A cover is needed for the front of a dispensing robot's cross beam, to keep drips and fingers off the rails and belt while a carriage runs behind it. It bridges a 520 mm opening between two columns, each 28 mm wide, whose front faces lie in one plane and have M4 threads 282.5 mm either side of the middle and 17 mm above and below the beam's centre line. The carriage's arms pass above and below the cover with their inner faces 88 mm apart; its web runs 3 mm behind the columns' front plane, the 12 mm bumpers on its ends only 1 mm behind it, and the vertical axis travels 10 mm in front of it. It should bear a 10 N touch at mid-span without rubbing; yearly need, 400.

The carriage's arms take both long edges, so the cover can be held only at its ends. A flat extruded 6063 bar, 86 x 3 mm, does that with sawing and four 4.5 mm holes. Edges folded forward would stiffen it, and the 7 mm left before the vertical axis would take a low lip, but the lower one would catch drips, and the flat bar does without.

It is 574 mm long, which reaches across both columns and stops 1 mm short of their outer edges.

The 3 mm thickness is settled by the touch. Over the 520 mm opening, 10 N would bend it 10 x 520³ / (48 x 69,000 x 193.5) = 2.2 mm if its ends were free, and it would rub on the bumpers, 1 mm behind it. But it bears on the columns' inner edges, and the screws 22.5 mm further out hold its ends down with a moment of (10 x 520² / 16) / (520 / 2 + 22.5 / 3) = 632 N mm. That takes back 632 x 520² / (8 x 69,000 x 193.5) = 1.6 mm and leaves 0.6 mm, inside the 1 mm gap, as long as all four screws are tight. At 2 mm thick it would bend 2 mm and rub on the bumpers. A push of about 17 N still closes the gap, so it is a cover and not a handhold. Anodising protects it from wiping and solvents.

The model, in FreeCAD:

```python
"""X cover: x along the beam, y up from its centre line, z forward from the columns' front plane."""

import FreeCAD as App
import Part
from FreeCAD import Vector

BOTH = (-1, 1)
CLEAR = {3: 3.4, 4: 4.5, 5: 5.5, 6: 6.6, 8: 9}
COVER_T = 3
X_COVER_H = 86
X_COVER_L = 574
X_COVER_SCREWS = (565, 34)


def grid(across, along, x=0, y=0):
    """The four corners of a hole pattern about x, y."""
    return [(x + i * across / 2, y + j * along / 2) for i in BOTH for j in BOTH]


def long_edges(shape, z):
    """The edges along x at height z."""
    return [e for e in shape.Edges if e.Length > X_COVER_H + 1 and abs(e.CenterOfMass.z - z) < 1e-6]


cover = Part.makeBox(X_COVER_L, X_COVER_H, COVER_T, Vector(-X_COVER_L / 2, -X_COVER_H / 2, 0))
cover = cover.makeFillet(0.5, long_edges(cover, 0))
cover = cover.makeFillet(1.5, long_edges(cover, COVER_T))

holes = [Part.makeCylinder(CLEAR[4] / 2, COVER_T, Vector(x, y, 0)) for x, y in grid(*X_COVER_SCREWS)]
cover = cover.cut(holes)

result = cover
Part.show(result)
```
